Guide a carbon brush, 3 mm wide and 3.6 mm high with 0.3 mm chamfers on its long edges, toward a 7 mm commutator while it wears by 3 mm, and back up the 2.8 mm coil spring that pushes it with 0.45 N. Seen from the motor's axis, the new brush ends at 9.65 mm and the spring needs its abutment at 12.25 mm; a 0.6 mm braid leaves the brush's top at 8.85 mm and must never reach a varistor that spins at 5 mm radius, 4.65 mm above the face on which the brush slides. The brush slides on a plastic cap, 2.3 mm thick here, with slots beside the brush from 8.2 to 11.1 mm and one behind the spring. Two per motor make 400,000 a year, near 80 °C.

The cap already forms the floor, so the box needs only two sides, a roof and an end. That folds from one blank of 0.3 mm brass, which doesn't rust, bends sharply and stands the heat of the brush.

The channel is 3.1 mm wide and 3.65 mm high, so the brush has 0.05 mm of play on each side and above. Its chamfers clear the 0.3 mm radius inside the bends. It runs from 4.2 to 11.6 mm, close to the commutator, so the worn brush is still guided. There the roof, whose top is 3.95 mm above the cap, passes 0.7 mm under the varistor. The end wall, 2.3 mm wide, stands at 12.25 mm behind the spring and dips into the cap's rear slot for support.

The braid travels in a closed slot in the roof, 0.9 mm wide. Its inner end at 5.55 mm stops the braid after 3 mm of wear, half a millimetre short of the varistor. Two tabs pass through the cap and are folded toward each other behind it, so no screw or glue is needed.

CAD program (build123d, mm):

```python
"""Brush box. A channel over the brush, an end wall behind its spring, and two tabs that are folded over behind the cap.
x runs outward from the motor's axis; z = 0 is the motor's front face, 42 mm above the face on which the brush slides."""

from math import pi
from build123d import *

CAN_L = 43.3
CAP_T = 2.5
WINDOW_DEPTH = 1.5
BRUSH_W = 3
BRUSH_H = 3.6
BRUSH_PAD = 1.3
BRUSH_PLAY = 0.05
BOX_T, BOX_IN, BOX_OUT, BOX_END, BOX_END_W = 0.3, 4.2, 11.6, 12.25, 2.3
BOX_TAB_IN = 8.3
BOX_TAB_OUT = 11
BOX_FLAP_GAP = 0.2
BRAID_D, BRAID_SLOT, BRAID_R, BRUSH_WEAR = 0.6, 0.9, 8.85, 3  # the braid travels in a closed slot, whose end stops a worn brush clear of the varistor
CAP_FACE = -CAN_L - CAP_T
WINDOW_FLOOR = CAP_FACE + WINDOW_DEPTH
BRUSH_Z = BRUSH_PAD - CAN_L
BOX_HALF, BOX_ROOF = BRUSH_W / 2 + BRUSH_PLAY, BRUSH_Z + BRUSH_H + BRUSH_PLAY
BOX_END_Z = WINDOW_FLOOR - BOX_T
BRAID_IN, BRAID_OUT = BRAID_R - BRUSH_WEAR - BRAID_D / 2, BRAID_R + 2 * BRAID_D  # the slot's ends


def section(*corners, plane=Plane.XZ):
    """A closed outline through (r, z) corners; a third number rounds that corner."""
    with BuildSketch() as flat:
        Polygon(*[c[:2] for c in corners], align=None)
        for r, z, radius in (c for c in corners if len(c) == 3):
            fillet(flat.vertices().sort_by_distance((r, z, 0))[0], radius)
    return plane * flat.sketch


folded = True

inner, outer, roof, top = BOX_HALF, BOX_HALF + BOX_T, BOX_ROOF, BOX_ROOF + BOX_T
flap = inner - BOX_T - BOX_FLAP_GAP / 2
with BuildPart() as box:
    extrude(section((-outer, BRUSH_Z), (-inner, BRUSH_Z), (-inner, roof, BOX_T), (inner, roof, BOX_T), (inner, BRUSH_Z), (outer, BRUSH_Z),
                    (outer, top, 2 * BOX_T), (-outer, top, 2 * BOX_T), plane=Plane.YZ.offset(BOX_IN)), BOX_OUT - BOX_IN, dir=(1, 0, 0))
    extrude(section((BOX_OUT, roof), (BOX_END, roof, BOX_T), (BOX_END, BOX_END_Z), (BOX_END + BOX_T, BOX_END_Z), (BOX_END + BOX_T, top, 2 * BOX_T), (BOX_OUT, top)), BOX_END_W / 2, both=True)
    for s in (-1, 1):
        if folded:
            tab = [(s * inner, BRUSH_Z), (s * inner, WINDOW_FLOOR, BOX_T), (s * BOX_FLAP_GAP / 2, WINDOW_FLOOR), (s * BOX_FLAP_GAP / 2, BOX_END_Z), (s * outer, BOX_END_Z, 2 * BOX_T), (s * outer, BRUSH_Z)]
        else:
            tip = WINDOW_FLOOR + BOX_T - pi / 2 * 1.5 * BOX_T - flap
            tab = [(s * inner, BRUSH_Z), (s * inner, tip), (s * outer, tip), (s * outer, BRUSH_Z)]
        extrude(section(*tab, plane=Plane.YZ.offset(BOX_TAB_IN)), BOX_TAB_OUT - BOX_TAB_IN, dir=(1, 0, 0))
    with BuildSketch(Plane.XY.offset(roof)):
        with Locations(((BRAID_IN + BRAID_OUT) / 2, 0)):
            SlotOverall(BRAID_OUT - BRAID_IN, BRAID_SLOT)
    extrude(amount=BOX_T, mode=Mode.SUBTRACT)

result = box.part
```
